- Lifts three strands of air hose over the elbow of a paint robot, and keeps them apart.
- Two strands have seven 6 mm hoses each, the third seven of 3 mm. They twist and slide in the part, so it must not grip them.
- It stands on a flat aluminium shelf, 6 mm thick. Two M6 x 16 screws, 36 mm apart, come up through the shelf.
- Datum, the shelf's top: the strands cross the part 80 to 110 mm above it, rising at 55° to it.
- Room: 150 mm high, 80 mm wide.
- Load: the hoses' weight and pull, with the arm swinging.
- Overspray, solvent. 400 a year.

Seven 6 mm hoses in a round bundle measure 18 mm across. A 24 mm bore leaves them room to turn, and all three bores are alike. Acetal lets the hoses slide dry. But plain acetal insulates, and the sliding hoses charge it: the block's front face has about 136 cm², where 100 cm² is the limit in a booth whose solvent vapour can ignite. So I choose conductive acetal, black with carbon and below 10^6 ohm, where 10^9 is the limit; grades sold as static-dissipative often have 10^9 to 10^11. The foot stands on the shelf's bare aluminium, which earths it. No paint or plastic washer may come between them, for a conductive block without earth can spark. Once it is screwed down, its bores must measure below 10^6 ohm to the robot's earth.

The bores must rise at 55°. Rather than drill slanted holes in an upright block, I lean the whole block: a slab 70 mm wide and 50 mm thick, with straight bores through its thickness and a foot cut at a slant. Its top then stands about 135 mm above the shelf, and the foot is 50 / cos 55° = 87 mm long. The foot alone doesn't steady it, for the slab hangs back past it: the upper bore lies 180 x sin 55° = 147.4 mm behind the screws, the foot's edge only 43.6 mm. The two screws hold the block down, with (147.4 - 43.6) / 43.6 = 2.4 times any downward load at that bore. Even 100 N there pulls each with only 120 N, which 10 mm of thread in acetal bears easily.

One bore sits above the other two, at 103 and 85 mm height, with 10 mm or more of material between them inside. Each mouth is rounded with 4 mm, since the hoses bend as they leave; that still leaves 2 mm between the mouths.

Two M6 threads, 12 mm deep, take the shelf's screws. The slab is sawn from bar, and its outline and bores are milled from both sides.

The model, in CadQuery:

```python
"""Tube block. A fairlead that leans back on the shelf: the air hoses turn and slide in its bell-mouthed bores, which lift them over the elbow.
It is drawn with its bores along z; the shelf's top is the slanted plane BLOCK_FOOT, through the origin.
It is made of conductive acetal, and earthed through its foot."""

import math
import cadquery as cq

PITCH = {6: 1}
BLOCK = (70, 200, 50)
BLOCK_LEAN = 55
BLOCK_BORE, BLOCK_MOUTH, BLOCK_WAYS = 24, 4, [(-17, 148), (0, 180), (17, 148)]

BLOCK_SCREWS = [(18, 0), (-18, 0)]
lean = math.radians(BLOCK_LEAN)
BLOCK_FOOT = cq.Plane(origin=(0, 0, 0), xDir=(1, 0, 0), normal=(0, -math.cos(lean), -math.sin(lean)))

# tapped holes
d, depth = 6, 12
point = 0.18  # length of the drill's point, in diameters
drill_d = d - PITCH[d]
drill_depth = depth + 2 * PITCH[d]
cutter = (
    cq.Workplane("XZ")
    .polyline([
        (0, 0),
        (d / 2, 0),
        (d / 2, -depth),
        (drill_d / 2, -depth),
        (drill_d / 2, -drill_depth),
        (0, -drill_depth - point * drill_d),
    ])
    .close()
    .revolve(360, (0, 0), (0, 1))
    .val()
)
BLOCK_HOLES = cq.Workplane(BLOCK_FOOT).pushPoints(BLOCK_SCREWS).eachpoint(lambda seat: cutter.moved(seat))

half = BLOCK[2] / 2
run = half * math.tan(lean)
bores = cq.Workplane("XY").pushPoints(BLOCK_WAYS).circle(BLOCK_BORE / 2).extrude(half, both=True)

block = (
    cq.Workplane("YZ")
    .polyline([(run, -half), (BLOCK[1], -half), (BLOCK[1], half), (-run, half)])
    .close()
    .extrude(BLOCK[0] / 2, both=True)
    .edges("|Z and >Y")
    .fillet(32)
    .cut(bores)
    .edges(cq.selectors.RadiusNthSelector(0))
    .fillet(BLOCK_MOUTH)
    .cut(BLOCK_HOLES)
)

result = block
```
